Design the fixed half of a small hinge that lets a drone's antenna mast fold forward against the body. Seen from outside, the drone's nose is to the left. The datum is the pivot axis on the wall's face.

- The wall is flat but for level grooves, 2 mm wide, 1.2 mm deep and 4.6 mm apart, with two M3 threads 16 mm below the pivot and 11 mm to either side.
- The mast's foot turns on a 6 mm shoulder screw with an M5 thread. Its back face runs 11 mm off the wall.
- The foot's stem is 12 mm wide and reaches 28 mm up from the pivot.
- Positive stops upright and at 75° forward.
- A sprung 4 mm pin in the foot, 14 mm from the pivot opposite the stem, reaches 4.5 mm past the back face and must lock both positions.
- A disc on the foot, 44 mm across, leaves 10.8 mm of height above the back face.
- Load: 5 N in any direction, 260 mm above the pivot.
- Outdoors; 100 a year.

Stops, pin holes and base lie at odd angles on a palm-sized part, and 100 a year won't pay for a mould, so I print it in PA12. The base is 36 by 44 mm and 11 mm thick, which brings its face to the foot.

Two lugs rise 10 mm from it, one behind the upright stem and one under the folded stem. The second falls partly beyond the base's edge, so the base grows a tongue there. Two 4.2 mm holes, 6 mm deep and 75° apart, take the index pin. A 5 N push along the wall puts 5 × 260 / 14 = 93 N on the pin, or 5 MPa over 4 by 4.5 mm, which nylon bears.

A screw thread cut in nylon would wear with each refit, so a 6 mm hole takes a metal M5 insert. The M3 heads sink into counterbores, with 4 mm of nylon under them, and the foot swings over them.

The part in build123d (millimetres):

```python
"""Mast bracket."""

from functools import cache
from math import cos, radians, sin
from build123d import *

X = Vector(1, 0, 0)
UP = (Align.CENTER, Align.CENTER, Align.MIN)
CLEAR = {2: 2.4, 2.5: 2.9, 3: 3.4, 4: 4.5, 5: 5.5}  # clearance holes
MAST_FOLD = 75
MAST_BASE_T = 11
MAST_STEM = 12
MAST_SCREWS = [(-11, -16), (11, -16)]
PLUNGER_R = 14
PLUNGER_PIN = 4
PLUNGER_STROKE = 5


def add_round(at, way, d, long, mode=Mode.ADD):
    with Locations(Plane(at, z_dir=way)):
        Cylinder(d / 2, long, align=UP, mode=mode)


def hole(at, way, d, deep):
    add_round(at, way, d, deep, Mode.SUBTRACT)


def outline(points, plane=Plane.XY, radius=0):
    with BuildSketch(plane) as sketch:
        Polygon(*points, align=None)
        if radius:
            fillet(sketch.vertices(), radius)
    return sketch.sketch


def swing(point, angle):
    a = radians(angle)
    return point[0] * cos(a) - point[1] * sin(a), point[0] * sin(a) + point[1] * cos(a)


@cache
def make_mast_bracket():
    stop = [(MAST_STEM / 2, 13), (MAST_STEM / 2 + 5, 13), (MAST_STEM / 2 + 5, 20), (MAST_STEM / 2, 20)]
    with BuildPart() as bracket:
        with BuildSketch(Plane.YZ):
            RectangleRounded(36, 44, 6)
            Polygon((-14, -8), (-23, -3), (-21, 5), (-14, 8), align=None)
        extrude(amount=MAST_BASE_T)
        for lug in (stop, [swing((-y, z), MAST_FOLD) for y, z in stop]):
            extrude(outline(lug, Plane.YZ), amount=MAST_BASE_T + 10, dir=X)
        hole((0, 0, 0), X, 6, MAST_BASE_T)  # takes the pivot's insert
        for angle in (0, MAST_FOLD):
            hole((MAST_BASE_T, *swing((0, -PLUNGER_R), angle)), -X, PLUNGER_PIN + 0.2, PLUNGER_STROKE + 1)
        for y, z in MAST_SCREWS:
            hole((0, y, z), X, CLEAR[3], MAST_BASE_T)
            hole((4, y, z), X, 6.4, MAST_BASE_T)
    return bracket.part


result = make_mast_bracket()
```
